This part grips a plug's cable against a 100 N pull and closes a rubber seal round it, on jackets of 16 to 22 mm. It stands on a shoulder in the plug's neck, our datum, in a 36 mm bore 16.5 mm deep with four grooves, 3.4 mm wide, to 38.4 mm diameter; the seal inside it is 28.8 mm across and ends at 24.2 mm. A nut turned with 5 N·m brings a 35° cone over it, 32.8 mm wide at 25.2 mm and 23 mm wide at 32.2 mm, and then moves up to 6 mm toward the shoulder, while this part must not turn with it. For 100,000 plugs a year, one each.

The grip must shrink by several millimetres and spring open again, so the collet is a ring with twelve fingers, moulded in PA6. The cone's travel moves the tips inward by 6 × tan 35° = 4.2 mm, taking the teeth from 22.2 to about 14 mm.

The fingers are 1.5 mm thick and free over about 22 mm, so full closing strains them about 2%. The slots widen from 1.4 mm at the root to 3.2 mm at the tips. Each loses 2π × 4.2 / 12 = 2.2 mm there, so the fingers never jam.

The noses slope with the cone and end narrower than its mouth, so they still enter when thick cable spreads them. The teeth begin 0.5 mm behind the seal.

The solid base is 3 mm thick and carries four keys for the neck's grooves.

CAD program (CadQuery, mm):

```python
"""Collet. z counts from the front of the plug toward the cable's exit; the neck's shoulder, on which the base stands, is at z = 122."""

from math import radians, tan
import cadquery as cq

DRAFT, PLAY, WALL = 0.6, 0.2, 2.5
FAR = 40  # well past the rim of the part
NUT_END_Z = 156.7
ENTRY_R = 11.5
NUT_CONE_ANGLE = 35
COLLET_Z = 122
NECK_BORE_R = 18
CABLE_R = 11
SEAL_R = 14.4
FINGERS, FINGER_L, FINGER_T, FINGER_GAP, TOOTH_T, COLLET_BASE_T, COLLET_KEY_W, COLLET_KEY_H = 12, 21, 1.5, 3.2, 1.8, 3, 3, 1
NUT_FLOOR_Z, NUT_SLOPE = NUT_END_Z - WALL, tan(radians(NUT_CONE_ANGLE))
FINGER_R, FINGER_NOSE = SEAL_R + FINGER_T, 1
FINGER_TIP_Z = NUT_FLOOR_Z - (FINGER_R - 0.4 - ENTRY_R) / NUT_SLOPE
TOOTH_Z = FINGER_TIP_Z - TOOTH_T


def lean(length):
    """What a drafted wall gives over its length."""
    return length * tan(radians(DRAFT))


def collet_keys():
    # Keep the collet from turning with the nut
    base = cq.Workplane("XY", origin=(0, 0, COLLET_Z))
    cross = base.box(COLLET_KEY_W, 2 * FAR, COLLET_BASE_T, centered=(True, True, False)).union(
        base.box(2 * FAR, COLLET_KEY_W, COLLET_BASE_T, centered=(True, True, False))
    )
    ring = base.circle(NECK_BORE_R + COLLET_KEY_H).circle(NECK_BORE_R - 0.8).extrude(COLLET_BASE_T)
    return ring.intersect(cross)


def collet_bore():
    return (
        cq.Workplane("XZ")
        .polyline([(0, COLLET_Z), (SEAL_R + lean(TOOTH_Z - COLLET_Z), COLLET_Z), (SEAL_R, TOOTH_Z), (0, TOOTH_Z)])
        .close()
        .revolve(360, (0, 0, 0), (0, 1, 0))
    )


def make_collet():
    # A keyed ring with toothed fingers, which the nut closes from 22 to 14 mm
    base, root, bite = COLLET_Z + COLLET_BASE_T, FINGER_TIP_Z - FINGER_L, CABLE_R + 0.1
    # Their noses find the mouth of the nut's cone even when the thickest cable spreads them
    nose, edge = FINGER_TIP_Z + FINGER_NOSE / NUT_SLOPE, TOOTH_Z + 0.6
    foot = (FINGER_R + lean(FINGER_TIP_Z - base), base)
    profile = (
        cq.Sketch()
        .polygon([
            (bite, COLLET_Z), (NECK_BORE_R - PLAY, COLLET_Z), (NECK_BORE_R - PLAY, base), foot,
            (FINGER_R, FINGER_TIP_Z - 0.4 / NUT_SLOPE), (FINGER_R - 0.4 - FINGER_NOSE, nose), (bite + nose - edge, nose), (bite, edge),
            (bite, COLLET_Z),
        ])
        .vertices(cq.selectors.NearestToPointSelector((*foot, 0)))
        .fillet(0.5)
        .reset()
    )
    collet = (
        cq.Workplane("XZ")
        .placeSketch(profile)
        .revolve(360, (0, 0, 0), (0, 1, 0))
        .cut(collet_bore())
        .union(collet_keys())
    )
    slot = (
        cq.Workplane("XZ")
        .polyline([(-0.7, root), (0.7, root), (FINGER_GAP / 2, nose), (-FINGER_GAP / 2, nose)])
        .close()
        .extrude(NECK_BORE_R)
        .faces("<Z")
        .edges("|Y")
        .fillet(0.6)
    )
    for i in range(FINGERS):
        collet = collet.cut(slot.rotate((0, 0, 0), (0, 0, 1), i * 360 / FINGERS))
    return collet


result = make_collet()
```
